This plate is the centre of a seabed camera tripod: it carries a motor case, 121 x 115 mm, centred on its top and held by two 9 mm straps that pass down the 115 mm-apart faces at x = ±23 mm and under the plate. Measured from its centre, three 22 mm aluminium arm tubes lie on top in the directions −90, 30 and 150 degrees, starting at 80 mm, and below them three leg tubes (22 mm outside, 14 mm bore) meet the underside at 45 degrees with their axes at 78 mm; air trapped in the legs must escape upward and water must drain from under the case. A person may press with 200 N on an arm 317 mm out, all of it works in sea water, and 20 are needed a year.

The plate must tie arms to legs and let straps, air and water through. I cut it by laser from 8 mm 6061-T6, which welds to the tubes; a flat outline needs no other step than deburring, and rounding where the straps turn.

- **Outline:** three lobes end 100 mm from the centre, so each arm laps 20 mm. After the 12 mm corner radii, 36 mm of straight rim remains, enough for a 22 mm tube with a 5 mm bead on each side.
- **Load path:** arm and leg overlap on opposite faces, so the plate has no free span to bend between them.
- **Vents:** an 8 mm hole at 69 mm opens into the top of each leg's bore and stays 2 mm clear of the bead at the arm's root.
- **Straps:** four 12 x 6 mm slots have their inner edges in line with the case's faces, where the straps come down. The straps turn under the plate round the lower end of these edges, which the laser leaves square and which would then chafe the webbing; so the lower rim of all four slots is rounded to 1 mm, before the plate is welded.
- **Drain:** a 50 mm hole lies under the case.

The part in build123d (millimetres):

```python
"""Base plate."""

from math import cos, radians, sin
from build123d import *

SPOKES = (-90, 30, 150)  # directions of the arms and legs
BASE_T = 8
BASE_R, BASE_LOBE, BASE_CORNER = 100, 50, 12
BASE_DRAIN = 50
VENT_D, VENT_AT = 8, 69  # lets the air out of a leg, 2 inside the toe of the arm's weld
HOUSING_D = 115
STRAP_X = 23
STRAP_SLOT = (12, 6)
STRAP_TURN = 1  # rounds the slots' lower rims, where the straps turn under the plate
CUT = Mode.SUBTRACT
BASE_CORNERS = [(BASE_R * cos(radians(a)) - side * sin(radians(a)), BASE_R * sin(radians(a)) + side * cos(radians(a))) for a in SPOKES for side in (-BASE_LOBE / 2, BASE_LOBE / 2)]
STRAP_SLOTS = [(x, side * (HOUSING_D + STRAP_SLOT[1]) / 2) for x in (-STRAP_X, STRAP_X) for side in (-1, 1)]

with BuildPart() as plate:
    with BuildSketch() as outline:
        Polygon(*BASE_CORNERS, align=None)
        fillet(outline.vertices(), BASE_CORNER)
        Circle(BASE_DRAIN / 2, mode=CUT)
        with Locations(*STRAP_SLOTS):
            RectangleRounded(*STRAP_SLOT, 1, mode=CUT)
        with PolarLocations(VENT_AT, len(SPOKES), SPOKES[0]):
            Circle(VENT_D / 2, mode=CUT)
    extrude(amount=BASE_T)
    under = plate.edges().filter_by(Axis.X).group_by(Axis.Z)[0]
    fillet(under.filter_by_position(Axis.Y, -HOUSING_D / 2 - 0.1, HOUSING_D / 2 + 0.1), STRAP_TURN)  # from the inner edge it runs on round each slot

result = plate.part
```
